An 18 g motor lies nose first in an open-ended housing. Something has to keep it there, and it must come off by hand when the motor is changed. Distances run forward from the motor's rear face.

- Motor: 20 mm wide, 15 mm over its two flats. A rear boss, 10 mm across and 2 mm high, has one flat 4 mm from its centre, parallel to the motor's flats and on the side away from the solder tabs.
- Solder tabs: on one flat, 5.7 mm either side of the middle, 2.8 mm forward, standing out 1.6 mm.
- Housing: it starts at 12.8 mm, and its two outer faces are 17.2 mm apart. Each has a central hook, 5 mm wide, with a catching face at 18.2 mm, a sloping back that starts at 15 mm, and 1.4 mm of room under its lip, which reaches on to 19 mm.
- Load: 3.5 N on the motor when the robot hits a wall.
- No rattle after long use indoors.
- 60,000 a year.

A stretched band takes up tolerances and comes off without tools, so the strap is a U of TPU, injection moulded over a core, with slides for its two eyes.

Each eye is moulded 0.6 mm short of its hook. That is 3.4% over 17.6 mm. With a soft grade of about 25 MPa, a leg 9 × 1.2 mm pulls with roughly 9 N, well over the 3.5 N that the motor asks. TPU held stretched slackens over the years, but if only half the pull is left, the two legs together still press the motor home with about 9 N.

The legs are 9 mm wide so that they pass between the solder tabs with 1.2 mm on each side. Past the tabs they widen to 12 mm pads, which leaves material round the 5.5 mm eyes and shoulders for the fingers. A bevel under each pad's end rides up the hook's back until the eye drops over. The 1.2 mm thickness fits under the lip.

The rear is a 17 mm ring with a hole that follows the motor's boss and its flat, so the strap can't slide off sideways.

The part in CadQuery (millimetres):

```python
"""Motor strap. z = 0 bears on the motor's end cap. Each pad is gripped by its shoulders and drawn up its hook's back until the eye drops over."""

import cadquery as cq

CASE_REAR = -25.2
NECK_T = 8.6
LUG_X = -32
LUG_TOP = 11.2
MOTOR_L = 25
MOTOR_PLAY = 0.1
MOTOR_BOSS_D = 10
MOTOR_BOSS_FLAT = 4
STRAP_T, STRAP_W, STRAP_BEND, STRAP_RING_D = 1.2, 9, 2.6, 17
STRAP_LEAN = 0.9  # each leg leans in from its pad toward the end cap
STRAP_STRETCH = 0.6  # each leg is moulded this much short, so its eye is drawn into the hook
PAD_L, PAD_W, PAD_R, PAD_BAR, EYE_L, EYE_W = 9.4, 12, 1, 2.6, 4.4, 5.5
PAD_LEAD_IN = 0.7  # bevel under the pad's end, which rides up the hook


def block(x0, x1, width, z0, z1):
    """A block between two x and two z, centred in y."""
    centre = ((x0 + x1) / 2, 0, (z0 + z1) / 2)
    return cq.Workplane("XY", origin=centre).box(abs(x1 - x0), width, abs(z1 - z0))


STRAP_X = CASE_REAR - MOTOR_L
EYE_Z = LUG_X - STRAP_X - STRAP_STRETCH
STRAP_L = EYE_Z + PAD_BAR


def strap_section(grow):
    """The inside of the strap's U, bevelled at its mouth, or its outside if grown by the thickness."""
    pad, heel = NECK_T + grow, NECK_T + grow - STRAP_LEAN
    mouth = [(pad, STRAP_L)] if grow else [(pad, STRAP_L - PAD_LEAD_IN), (pad + PAD_LEAD_IN, STRAP_L)]
    leg = [(heel, -grow), (pad, STRAP_L - PAD_L), *mouth]
    outline = [*leg, *[(-y, z) for y, z in reversed(leg)], leg[0]]
    return cq.Sketch().polygon(outline).vertices("<Y").fillet(STRAP_BEND + grow)


def boss_outline(play=0):
    """The motor's rear boss: round, with one flat."""
    return (
        cq.Sketch()
        .circle(MOTOR_BOSS_D / 2 + play)
        .push([(0, MOTOR_BOSS_FLAT + play + MOTOR_BOSS_D / 2)])
        .rect(MOTOR_BOSS_D, MOTOR_BOSS_D, mode="s")
        .reset()
    )


pads = block(-PAD_W / 2, PAD_W / 2, 2 * LUG_TOP, STRAP_L - PAD_L, STRAP_L).edges("|Y").fillet(PAD_R)
outside = cq.Workplane("YZ").placeSketch(strap_section(STRAP_T)).extrude(STRAP_RING_D, both=True)
inside = cq.Workplane("YZ").placeSketch(strap_section(0)).extrude(STRAP_RING_D, both=True)
boss = cq.Workplane("XY").placeSketch(boss_outline(MOTOR_PLAY)).extrude(-STRAP_T)

strap = (
    cq.Workplane("XY")
    .circle(STRAP_RING_D / 2)
    .extrude(STRAP_BEND, both=True)
    .union(block(-STRAP_W / 2, STRAP_W / 2, 2 * LUG_TOP, -STRAP_T, STRAP_L))
    .union(pads)
    .intersect(outside)
    .cut(inside)
    .cut(block(-EYE_W / 2, EYE_W / 2, 2 * LUG_TOP, EYE_Z - EYE_L, EYE_Z))
    .cut(boss)
)

result = strap
```
